Design the hub that joins a mower's plastic cutting disc to its motor shaft. Measured down from the shaft's shoulder, the 8 mm shaft is 15 mm long, with a flat 0.5 mm deep and an M4 thread in its end; the shoulder is 9.4 mm across. A seal housing stands 1 mm above the shoulder. The disc is 3 mm thick with its upper face at 12.4 mm, has a 14.1 mm centre hole, and takes three M4 × 8 screws from below on a radius of 13.5 mm. The motor gives up to 0.35 N m at 3,000 rpm. A lost blade pulls sideways with 20 N, 24 mm below the shoulder. Wet grass surrounds the hub, and 30,000 are made a year.

At 3,000 rpm the disc must run true, so bore, face and spigot are turned in one chucking, from 6061-T6 bar. Aluminium is light, cuts fast and resists wet grass.

The hub is 15.4 mm long on a 15 mm shaft. A screw and washer at the shaft's end therefore clamp the hub against the shoulder, and not the shaft itself. The shoulder leaves 19 mm² of contact; 2 kN of screw force gives 105 MPa, against a yield strength of 240.

A 14 mm spigot, 3 mm long, centres the disc and ends flush with it. The 36 mm flange is 5.5 mm thick, enough for the 5 mm of screw that comes through the disc. Above it an 18 mm neck holds an M4 set screw on the shaft's flat. It is hardly loaded: friction at the shoulder alone holds about 2,000 N × 0.15 × 4.3 mm = 1.3 N m, against the motor's 0.35.

The part in build123d (millimetres):

```python
"""Disc hub. z points up from the disc's upper face, so the shaft's shoulder lies at z = 12.4."""

import math
from build123d import *

def polar(radius, angle):
    return radius * math.cos(math.radians(angle)), radius * math.sin(math.radians(angle))


def ring_of(radius, count, first=0):
    return [polar(radius, first + 360 * k / count) for k in range(count)]


SPINDLE_D = 8
HUB_LEVELS, HUB_SCREWS, HUB_SET_Z = ((-3, 14), (0, 14), (0, 36), (5.5, 36), (5.5, 18), (12.4, 18)), ring_of(13.5, 3, 90), 9
ALONG_X = Plane.YZ  # sketched in (y, z), extruded along x


def turned(profile, x=0, y=0, on=Plane.XY):
    """The closed profile (radius, height), revolved about the upright through x, y."""
    section = Face(Wire.make_polygon([(x + r, y, z) for r, z in profile]))
    return Solid.revolve(section, 360, Axis((x, y, 0), (0, 0, 1))).transform_shape(on.reverse_transform)


def rod(x, y, *levels, on=Plane.XY):
    """A round through levels (height, diameter)."""
    return turned([(0, levels[0][0]), *[(d / 2, z) for z, d in levels], (0, levels[-1][0])], x, y, on)


def hole(x, y, z0, z1, d, on=Plane.XY):
    return rod(x, y, (z0, d), (z1, d), on=on)


def cut(*tools):
    add(list(tools), mode=Mode.SUBTRACT)


with BuildPart() as hub:
    add(rod(0, 0, *HUB_LEVELS))
    cut(rod(0, 0, (-4, SPINDLE_D), (14, SPINDLE_D)), *[hole(x, y, -1, 7, 4) for x, y in HUB_SCREWS], hole(0, HUB_SET_Z, 0, 10, 4, ALONG_X))
    chamfer([edge for edge in hub.edges().filter_by(GeomType.CIRCLE) if (round(edge.center().Z, 1), round(2 * edge.radius)) in (HUB_LEVELS[0], *HUB_LEVELS[2:4], HUB_LEVELS[-1])], 0.4)

result = hub.part
```
